Two of these lugs hold the cross shaft on which a pair of air cylinders push to tilt a pane of glass, so 600 are needed a year. Measured from the shaft's axis, the lug is welded to the end of a steel plate 20 mm thick, whose far face lies 128 mm behind the axis and whose edges lie 49 mm above and 19 mm below it; the shaft is 30 mm in diameter and is welded in. Each lug takes 3.0 kN up or down at the shaft, and on its outer side the cylinder's rod end begins 22.5 mm from the plate's end.

This is a short cantilever loaded in its own plane, so a flat plate on edge suits it. It is cut by laser from 12 mm S355 and welded as it comes, with no machining.

The heel covers the whole end of the cross plate, 20 × 68 mm, and reaches 6 mm past it above, below and behind. Flush with the plate on those three sides, it would leave a fillet weld a corner only along the near face: 68 mm of the 176 mm round the end. The 6 mm give a 4 mm fillet its ledge all round. The bending is greatest at the plate's near face: 3.0 kN × 108 mm is about 325 N m, and a section 12 × 80 mm carries it at 25 MPa. From there the edges run straight to a 27 mm radius round the shaft, following the falling moment.

The hole is 30.2 mm, so the shaft slides through both lugs before welding. At 12 mm thick the lug leaves 10.5 mm to the rod end, enough for the weld round the shaft.

CAD program (FreeCAD, mm):

```python
"""Ear."""

import math
import FreeCAD as App
import Part
from FreeCAD import Vector

BAR_T = 75
BAR_H = 65
CROSS_L = 68
CROSS_T = 20
CROSS_V = -101
CROSS_H = BAR_H + BAR_T
ROD_V = -116
ROD_H = 268
EAR_T, EAR_R = 12, 27
EAR_LEDGE = 6  # the heel passes the plate's end by this above, below and behind, for a 4 mm fillet
SHAFT_HOLE = 30.2


def tangent_point(point, radius, side):
    """Where a line from the point touches a circle about the origin."""
    angle = math.atan2(point[1], point[0]) + side * math.acos(radius / math.hypot(*point))
    return radius * math.cos(angle), radius * math.sin(angle)


foot, upper, lower = CROSS_H - ROD_H, CROSS_V - ROD_V + CROSS_L / 2 + EAR_LEDGE, CROSS_V - ROD_V - CROSS_L / 2 - EAR_LEDGE
heel = [(foot + CROSS_T, upper), (foot - EAR_LEDGE, upper), (foot - EAR_LEDGE, lower)]  # the lower edge runs straight from the back corner

points = [Vector(x, y, 0) for x, y in (tangent_point(heel[0], EAR_R, -1), *heel, tangent_point(heel[-1], EAR_R, 1))]
edge = Part.makePolygon(points)
arc = Part.Arc(points[-1], Vector(EAR_R, 0, 0), points[0]).toShape()
ear = Part.Face(Part.Wire(edge.Edges + [arc])).extrude(Vector(0, 0, EAR_T))

corners = [Vector(x, y, EAR_T / 2) for x, y in heel]
ear = ear.makeFillet(3, [e for e in ear.Edges if any((e.CenterOfMass - c).Length < 0.001 for c in corners)])
ear = ear.cut(Part.makeCylinder(SHAFT_HOLE / 2, EAR_T))

result = ear
Part.show(result)
```
